Design the fork that carries a lamp's swinging cradle. The pivot axis is the datum, and the lamp's centreline crosses it at its middle.
- Pivots: 5.0 mm journals, 3.5 mm long, starting at bush faces 64.5 mm either side of the centre. The fork touches these faces.
- Foot: a stud's flat face, 13 mm across, lies 194.5 mm below the axis. An 8 x 5 mm spigot with 1.5 mm corners rises from it, its long side parallel to the axis, to be riveted over with a head 1.2 mm high.
- The cradle must turn right over. Its glass, 48 mm wide at the top, sweeps a radius of 189.2 mm. A ring reaches 62.6 mm sideways, 65 mm from the axis.
- Worst load: 14 N at the pivots, square to both axis and stud.
- Salt air, in full view; 10,000 a year.

One strip of half-hard C260 brass, 10 x 3 mm, does the whole job: pierced and cropped flat, then bent to a U, polished and lacquered.

In place, the arms stand 129 mm apart inside and touch the bushes. Bent parallel at that width, they would have no force to keep them there. So each bend turns 92°, and each free arm leans 2° in, about 6 mm at the eye; the model shows this free shape. Sprung out over the cradle, each arm rubs on its bush with about 4 N, which also damps the swing. At 3 mm thick they leave 0.5 mm of the journals free, so the knobs don't clamp them. The 5.2 mm eyes give 0.2 mm of play, with 2.4 mm of metal beside them.

The bends have a 58 mm inside radius in place, 56.7 mm when free, and leave 13 mm flat in the middle, as wide as the stud's face. The bar's upper face is 191.5 mm below the axis. With the rivet head on it, the glass still passes by about 1 mm.

The load twists the bar beside the stud: 7 N × 193 mm on each side gives about 55 MPa. The arms' pressure on the bushes bends it there too: 4 N × 193 mm gives about 51 MPa. Together they equal a pull of about 110 MPa; half-hard C260 yields at about 350 MPa. The spigot's hole is 8.1 x 5.1 mm, so the yoke can't turn.

The model, in FreeCAD:

```python
"""Yoke, in its free shape. The origin is the middle of its underside, on the stud's face, with z up the arms.
Sprung out over the bushes, its eyes lie on the pivot axis, along x at z = 194.5. YOKE_Z and PIVOT_Z are heights above the lamp's table."""

import FreeCAD as App
import Part
from FreeCAD import Vector

YOKE_Z = 62.5  # underside of the yoke's bend
PIVOT_Z = 257
YOKE_T = 3
STRAP_T = 2
GAP = 0.1
NECK_D = 16
NECK_ROUND = 1.5
SPIGOT = (8, 5)
SPIGOT_ROUND = 1.5
YOKE_W, YOKE_FLAT, YOKE_TIP_R = 10, NECK_D - 2 * NECK_ROUND, 5.5
STRAP_X = 58.5
BUSH_L = 4
EYE_D = 5.2
YOKE_X = STRAP_X + STRAP_T + BUSH_L  # inner face, in place
YOKE_BEND_R = YOKE_X - YOKE_FLAT / 2  # in place
PINCH = 2  # degrees that each free arm leans in: sprung out, it rubs on its bush with about 4 N and damps the swing


def spigot(height, spread=0):
    length, width = SPIGOT[0] + 2 * spread, SPIGOT[1] + 2 * spread
    box = Part.makeBox(length, width, height, Vector(-length / 2, -width / 2, 0))
    upright = [e for e in box.Edges if abs(e.tangentAt(e.FirstParameter).z) > 0.9]
    return box.makeFillet(SPIGOT_ROUND + spread, upright)


eye_z = PIVOT_Z - YOKE_Z
arm_l = eye_z - YOKE_T - YOKE_BEND_R  # from the bend to the eye
tip_l = arm_l + (YOKE_TIP_R**2 - (YOKE_W / 2) ** 2) ** 0.5  # from the bend to the start of the round tip
turn = 90 + PINCH
middle_r = (YOKE_BEND_R + YOKE_T / 2) * 90 / turn  # the free bend takes the same length of strip, so it is tighter
bend_x, bend_z = YOKE_FLAT / 2, YOKE_T / 2 + middle_r  # the bend's centre
bend_centre = Vector(bend_x, 0, bend_z)

flat = Part.makeBox(YOKE_FLAT, YOKE_W, YOKE_T, Vector(-YOKE_FLAT / 2, -YOKE_W / 2, 0))
section = Part.makePolygon([
    Vector(bend_x, -YOKE_W / 2, 0),
    Vector(bend_x, YOKE_W / 2, 0),
    Vector(bend_x, YOKE_W / 2, YOKE_T),
    Vector(bend_x, -YOKE_W / 2, YOKE_T),
    Vector(bend_x, -YOKE_W / 2, 0),
])
bend = Part.Face(section).revolve(bend_centre, Vector(0, -1, 0), turn)

# an arm with its round tip and eye, drawn upright and then leaned in about the bend's centre
arm_x = bend_x + middle_r - YOKE_T / 2
foot_1 = Vector(arm_x, -YOKE_W / 2, bend_z)
tip_1 = Vector(arm_x, -YOKE_W / 2, bend_z + tip_l)
top = Vector(arm_x, 0, bend_z + arm_l + YOKE_TIP_R)
tip_2 = Vector(arm_x, YOKE_W / 2, bend_z + tip_l)
foot_2 = Vector(arm_x, YOKE_W / 2, bend_z)
outline = Part.Wire([
    Part.LineSegment(foot_1, tip_1).toShape(),
    Part.Arc(tip_1, top, tip_2).toShape(),
    Part.LineSegment(tip_2, foot_2).toShape(),
    Part.LineSegment(foot_2, foot_1).toShape(),
])
eye = Part.makeCylinder(EYE_D / 2, YOKE_T, Vector(arm_x, 0, bend_z + arm_l), Vector(1, 0, 0))
arm = Part.Face(outline).extrude(Vector(YOKE_T, 0, 0)).cut(eye)
arm.rotate(bend_centre, Vector(0, 1, 0), -PINCH)
side = bend.fuse(arm)

other_side = side.copy()
other_side.rotate(Vector(0, 0, 0), Vector(0, 0, 1), 180)

yoke = flat.multiFuse([side, other_side]).cut(spigot(YOKE_T, GAP / 2)).removeSplitter()

result = yoke
Part.show(result)
```
